Three electronic units of a crane-hung robot sit on one shelf inside its body, above other equipment. The shelf is to come out with all three still on it.

Positions are in mm from the shelf's centre.

- Four pillars with M5 threads carry it from below, at (±76, ±86).
- Computer: 110 x 150, 1.3 kg, centred at (85, 0), M4 threads in its base at (130, 65) and (40, -65).
- Router: 80 x 100, 0.29 kg, centred at (-90, 0), M4 at (-60, 40) and (-120, -40).
- Inertial unit: 44 x 60, 0.11 kg, centred at (-5, 0), M4 at (7, 20) and (-17, -20). It must not wobble.
- Clear room: 310 x 205, centred.
- Quantity: two a year.

All the fixings lie in one plane, so a flat sheet does the job: 5052-H32, laser-cut with all its holes in one pass and no bends.

The units reach from x = -130 to 140 and y = -75 to 75. A sheet of 290 x 190 mm supports all of them and leaves the pillar screws outside their cases, so four screws from above free the loaded shelf. The units are screwed on from below beforehand.

Thickness is set by the computer, midway between pillars 172 mm apart: 12.8 N x 172 / 4 = 550 N mm. On a strip 110 mm wide and 3 mm thick that is 3.3 MPa. With E = 70 000 MPa and I = 110 x 3³ / 12 = 248 mm⁴ the strip sags by 12.8 x 172³ / (48 x 70 000 x 248) = 0.08 mm, so the sheet stays flat under the inertial unit. Holes are 5.5 and 4.5 mm for M5 and M4, and the corners have a 6 mm radius.

The part in CadQuery (millimetres):

```python
"""Shelf."""

import cadquery as cq

CLEAR = {2: 2.4, 2.5: 2.9, 3: 3.4, 4: 4.5, 5: 5.5, 6: 6.6, 8: 9, 10: 11}
SHELF = (290, 190, 3)
PILLAR = (76, 86)
BOXES = {"Computer": ((85, 0), (110, 150, 55)), "Router": ((-90, 0), (80, 100, 28)), "Inertial unit": ((-5, 0), (44, 60, 40))}  # on the shelf: place, size
BOX_INSET = 10


def corners(x, y):
    return [(a * x, b * y) for a in (-1, 1) for b in (-1, 1)]


def sheet(width, height, holes, thickness, corner):
    """A flat panel about the origin; holes: (diameter, places)."""
    panel = (
        cq.Workplane("XY")
        .box(width, height, thickness, centered=(True, True, False))
        .edges("|Z")
        .fillet(corner)
    )
    for d, places in holes:
        panel = panel.cut(cq.Workplane("XY").pushPoints(places).circle(d / 2).extrude(thickness))
    return panel


def box_screws(size):
    return [(way * (size[0] / 2 - BOX_INSET), way * (size[1] / 2 - BOX_INSET)) for way in (-1, 1)]


screws = [(at[0] + x, at[1] + y) for at, size in BOXES.values() for x, y in box_screws(size)]

result = sheet(SHELF[0], SHELF[1], [(CLEAR[5], corners(*PILLAR)), (CLEAR[4], screws)], SHELF[2], 6)
```
